Upright that carries the head and arm of a bench robot. Heights are from the floor of its socket.
- Pedestal: a bored socket of 88.98 mm, from 0 to 95 mm, must hold it permanently. A set screw also bears on it.
- Head: slides down over it and is clamped in two bores of 89.1 mm, at 95–175 and 407–454 mm.
- Cap: closes the top end at 632 mm. Its plug is 69.5 mm across and is held by an M5 set screw 9 mm below that end.
- Load: 250 N m of bending from the overhanging arm, and at most 430 N m of twist when the arm hits a stop.
- Dry indoor air. 400 a year.

Two clamp bores far apart need a straight, round post, while the stress is low. I take cold-drawn S235 tube, 90 mm with a 10 mm wall, and saw it to 632 mm. Its section modulus is 42,800 mm³, so 250 N m gives about 6 MPa; stiffness and fit decide, not strength.

The whole length is ground centreless to 89.04 mm. That removes 0.48 mm a side, enough to clean up the drawn surface. One diameter then serves both fits: 0.06 mm of interference in the socket, and 0.06 mm of clearance in the head's bores before they are clamped.

Both ends have a lead-in 1.2 mm deep at 30° to the axis. The lower one starts the press fit and the upper one guides the head on. The 70 mm bore takes the cap's plug, and the wall gives the M5 screw 9.5 mm of thread.

CAD program (build123d, mm):

```python
"""Post. Its lower end, on the socket's floor, is at z = 170, and its axis stands at x = 0, y = 190."""

import math
from collections import namedtuple
from build123d import *

Holes = namedtuple("Holes", "name spots way d depth thread counterbore sink ream", defaults=(None, None, 0, 0))
SOUTH = (0, -1, 0)
PITCH = {3: 0.5, 4: 0.7, 5: 0.8, 6: 1, 8: 1.25, 10: 1.5, 12: 1.75}


def tapped(name, spots, way, m, length, pitch=None, depth=None):
    pitch = pitch or PITCH[m]
    return Holes(name, spots, way, round(m - pitch + 0.01, 1), depth or length + 3 * pitch, (m, pitch, length))


SLIDE = 0.02
POST_Y = 190
POST_TOP = 802
POST_TUBE, POST_D = 90, 89.1  # too long for the lathe: cold-drawn tube is ground 0.48 a side, more than its tolerance (0.2) and its bow (0.25)
POST_WALL, POST_FOOT, POST_GROUND, POST_LEAD = 10, 170, POST_D - 3 * SLIDE, (1.2, 30)  # the lead-in at each end: a side, and degrees to the axis
POST_BORE = POST_TUBE - 2 * POST_WALL
POST_CAP_GROOVE = (POST_BORE - 4, POST_TOP - 12, POST_TOP - 6)  # for the tip of the set screw
POST_CAP_SCREW = tapped("cap screw", [(0, POST_Y + POST_D / 2, sum(POST_CAP_GROOVE[1:]) / 2)], SOUTH, 5, POST_WALL + 2)
CUT = Mode.SUBTRACT


def spun(points):
    return Solid.revolve(Face(Wire.make_polygon([(r, 0, z) for r, z in points])), 360, Axis.Z)


def spin(points, at=(0, 0), mode=Mode.ADD):
    """Revolves a half section of (radius, z)."""
    add(spun(points).moved(Pos(*at)), mode=mode)


def drill(*kinds):
    for holes in kinds:
        r = holes.d / 2
        points = [(0, holes.depth + 0.3 * holes.d), (r, holes.depth)]
        if holes.ream:
            points += [(holes.ream / 2, holes.depth), (holes.ream / 2, 0)]
        elif holes.thread:
            major, _, length = holes.thread
            points += [(r, length), (major / 2, length), *([(major / 2, (holes.sink - major) / 2), (holes.sink / 2, 0)] if holes.sink else [(major / 2, 0)])]
        elif holes.counterbore:
            points += [(r, holes.counterbore[1]), (holes.counterbore[0] / 2, holes.counterbore[1]), (holes.counterbore[0] / 2, 0)]
        else:
            points += [(r, holes.sink / 2 - r), (holes.sink / 2, 0)] if holes.sink else [(r, 0)]
        tool = spun(points + [(points[-1][0], -0.4), (0, -0.4)])
        add([tool.moved(Plane(spot, z_dir=holes.way).location) for spot in holes.spots], mode=CUT)


(lead, angle), r = POST_LEAD, POST_GROUND / 2
run = lead / math.tan(math.radians(angle))
with BuildPart() as post:
    spin([(POST_BORE / 2, POST_FOOT), (r - lead, POST_FOOT), (r, POST_FOOT + run), (r, POST_TOP - run), (r - lead, POST_TOP), (POST_BORE / 2, POST_TOP)], (0, POST_Y))
    drill(POST_CAP_SCREW)

result = post.part
```
